Inside a brass sensor tube, two yellow LEDs must show through four 3 mm windows at 90°, whatever angle the board ends up at. The same piece has to shut those windows: liquid resin fills the tube afterwards and mustn't run out.

Measure from a shoulder in the tube. Behind it the bore is 9.0 mm for 6 mm, then 9.5 mm to the open end, which is where the piece goes in. Ahead of it the bore is 8.5 mm. The windows are centred at 3.1 mm. The board's tail comes from the front, 6.5 mm wide at the shoulder, tapering to 3 mm and ending at 4.9 mm; it should be kept near the axis. It is 0.8 mm thick, with a 0.9 mm high LED on each face at 3.1 mm. Four 1 mm pins on a 5 mm circle reach in from the rear as far as 4.5 mm. Outside there is oil and coolant. We build 200,000 a year.

A plain clear sleeve needs no angle of its own, so it suits a board that may stand at any angle. Oil reaches it through the windows, which rules out plastics that craze; PEI resists oil, and its amber tint passes yellow light.

The outside is 9.08 mm, 0.08 mm tight in the seat, and has no draft. It seals for at least 1.2 mm on either side of the windows. The mould parts midway, so no seam crosses those lands. A 0.3 mm lead starts the press, and the front edge stops on the shoulder.

The bore is 6.8 mm, opening to 7.1 mm at the front to catch the board's tail and keep it near the axis. Draft narrows it to 6.7 mm at the rear, still 0.35 mm clear of the pins. At 6 mm long it fills the seat.

The part in CadQuery (millimetres):

```python
"""Light guide. A clear sleeve that shuts the windows, carries the LEDs' light to them and centres the board's tail.

Built along z, with z = 0 in the sensor's front face: the tube's shoulder is at z = 54.5, and its open end lies toward +z.
"""

from math import radians, tan
import cadquery as cq

DRAFT = 0.5
PRESS, PRESS_LEAD = 0.08, 0.3  # guide in the brass: tight on the diameter, all round a band without draft
GUIDE_SEAT_D = 9
GUIDE_START, GUIDE_END, GUIDE_BORE = 54.5, 60.5, 6.8


def taper(length):
    """What the draft adds to a radius over this length."""
    return length * tan(radians(DRAFT))


band, bore = (GUIDE_SEAT_D + PRESS) / 2, GUIDE_BORE / 2
guide = (
    cq.Workplane("XZ")
    .polyline([
        (bore + PRESS_LEAD / 2, GUIDE_START),
        (band - PRESS_LEAD / 2, GUIDE_START),
        (band, GUIDE_START + PRESS_LEAD),
        (band, GUIDE_END),
        (bore - taper(GUIDE_END - GUIDE_START), GUIDE_END),
        (bore, GUIDE_START + PRESS_LEAD),
    ])
    .close()
    .revolve(360, (0, 0), (0, 1))
)

result = guide
```
